Each side of the router's gantry carries a belt-drive housing on the outside of an upright steel plate. It travels at 500 mm/s past people and stacked sheets. We want a shield over its front and top, against chips, falling offcuts and knocks.

Measure from the plate's front top corner. The plate's front edge runs down 225 mm and its top edge runs back 145 mm. Behind that, the plate's edge slopes down 49 mm at 45° and then runs level, past the gantry's upright, whose front is 335 mm behind the front edge. The housing stays at least 74 mm behind the front edge and 59 mm below the top edge, and stands 57 mm out from the plate. It reaches back to 323 mm behind the front edge, and down to 307 mm below the top edge. A motor projects beyond it and stays uncovered. The housing must still be reachable from below and from outside.

Assume 200 N from a hand on the outer edge. Two per machine.

Front and top need covering, and the plate's edge runs round both, so the guard is one strip that follows this edge with three bends. The guard is 3 mm DC01, laser-cut and folded, then welded to the plate all along the strip.

The front and top legs are 225 mm and 145 mm, the same as the plate's edges, so that the outside is flush. The strip is 65 mm wide and covers the 57 mm housing with 8 mm to spare. Below and outside it is open, for spanners and for the motor. In front, the housing's lowest 82 mm show beneath the guard, as the way in from below.

With the right-angled bend alone, the top leg would be too short. It ends 145 mm back and the housing runs on to 323 mm, so 178 mm of the housing would lie open to falling offcuts. The strip therefore goes on along the plate's edge: 69 mm down the slope, then 136 mm level, to 330 mm behind the front edge. That takes two more bends, of 45° each, and the weld goes on with it. The strip ends 7 mm behind the housing and 5 mm short of the upright. The level run's underside lies 49 + 3 = 52 mm below the top edge, at least 7 mm above the housing.

A 200 N hand on the outer edge bends the sheet at its weld with 200 × 65 = 13,000 N mm. Spread over only 100 mm of edge, that is 13,000 / (100 × 3² / 6) = 87 MPa, which the sheet stands.

CAD program (build123d, mm):

```python
"""Drive guard. x runs back from the plate's front edge and z up from its top edge; y = 0 lies midway across the strip, 32.5 mm out from the plate."""

from build123d import *

SHEET = 3
GUARD_W, GUARD_L, GUARD_LOW, GUARD_TOP = 65, 145, 480, 705
GUARD_DROP, GUARD_BACK = 49, 330  # down the plate's 45-degree slope, then level to just short of the upright
Y = Vector(0, 1, 0)


def folded(points, t, y):
    """Sheet bent at a radius of t. One face follows the (x, z) points, the metal lies to their left, and it runs between two values of y."""
    near = [Vector(*p) for p in points]
    ways = [(b - a).normalized() for a, b in zip(near, near[1:])]
    lefts = [Vector(-w.Y, w.X) for w in (ways[0], *ways, ways[-1])]
    far = [p + (a + b) * (t / (1 + a.dot(b))) for p, a, b in zip(near, lefts, lefts[1:])]
    with BuildSketch(Plane.XZ.offset(-max(y))) as section:
        Polygon(*near, *far[::-1], align=None)
        for p, q, a, b in zip(near[1:], far[1:], ways, ways[1:]):
            outer, inner = (p, q) if a.cross(b).Z > 0 else (q, p)
            fillet(section.vertices().sort_by_distance(outer)[0], 2 * t)
            fillet(section.vertices().sort_by_distance(inner)[0], t)
    extrude(section.sketch, abs(y[1] - y[0]), dir=-Y)


GUARD_FOLD = [(GUARD_BACK, -GUARD_DROP), (GUARD_L + GUARD_DROP, -GUARD_DROP), (GUARD_L, 0), (0, 0), (0, GUARD_LOW - GUARD_TOP)]

with BuildPart() as guard:
    folded(GUARD_FOLD, SHEET, (-GUARD_W / 2, GUARD_W / 2))

result = guard.part
```
